Behind the hoop of a tabletop basketball game stands a target that sends a long shot back toward the basket. Design that target.

Datum: centre of the hoop's tenon, on the target's front face; y sideways, z up.

- The hoop's tenon is 12 mm wide, 8 mm high, with R2 corners, and 18 mm long. It passes through this piece into a mortise 12.5 mm deep in the post behind. The hoop's shoulder, 18 x 8 mm, must bear on the front face.
- The post is 20 mm wide, centred on y = 0, and ends at z = 37. It must not show above the target.
- The ball is 25 mm across.
- A hand may push with 50 N anywhere, edges included.
- Room: 120 mm wide in all, and up to z = 80.
- Indoor use; 3,000 a year.

An acacia board, 102 x 62 mm, gives the 25 mm ball a target about four ball widths across. It runs from z = -12 to z = 50, so it covers the post's end by 13 mm.

The hoop's tenon sets the thickness. Of its 18 mm, up to 12.5 mm can enter the post, so the board must be more than 5.5 mm thick for the shoulder to seat. At 6 mm, 0.5 mm stays free behind the tenon.

The grain runs level, along the overhang on each side of the post. A push of 50 N at a side edge, about 42 mm from where the post supports the board, bends it to only 5.6 MPa.

The mortise is 12.1 x 8.1 mm, with 0.1 mm for glue and R2 corners that a router can cut. Mortise and outline, with R8 corners, are cut through in one set-up; the board is then tumbled, varnished and glued to the post. The mortise and the 20 mm strip that meets the post are masked from the varnish, as glue needs bare wood.

CAD program (CadQuery, mm):

```python
"""Backboard, lying on its back.

Origin: centre of the rear face; x sideways, y up, z to the front.
The brief's datum is at x = 0, y = -19, z = 6.
BOARD_Z and HOOP_Z are heights above the table.
"""

import cadquery as cq

TENON_PLAY = 0.1
BOARD_W, BOARD_H, BOARD_T, BOARD_R, BOARD_Z = 102, 62, 6, 8, 217
HOOP_T = 8
HOOP_Z = 198
TAB_W = 12
TAB_R = 2
MORTISE_W, MORTISE_H = TAB_W + TENON_PLAY, HOOP_T + TENON_PLAY

board = (
    cq.Workplane("XY")
    .rect(BOARD_W, BOARD_H)
    .extrude(BOARD_T)
    .edges("|Z")
    .fillet(BOARD_R)
)

# mortise, covered by hoop and post
mortise = (
    cq.Workplane("XY")
    .center(0, HOOP_Z - BOARD_Z)
    .rect(MORTISE_W, MORTISE_H)
    .extrude(BOARD_T)
    .edges("|Z")
    .fillet(TAB_R)
)

result = board.cut(mortise)
```
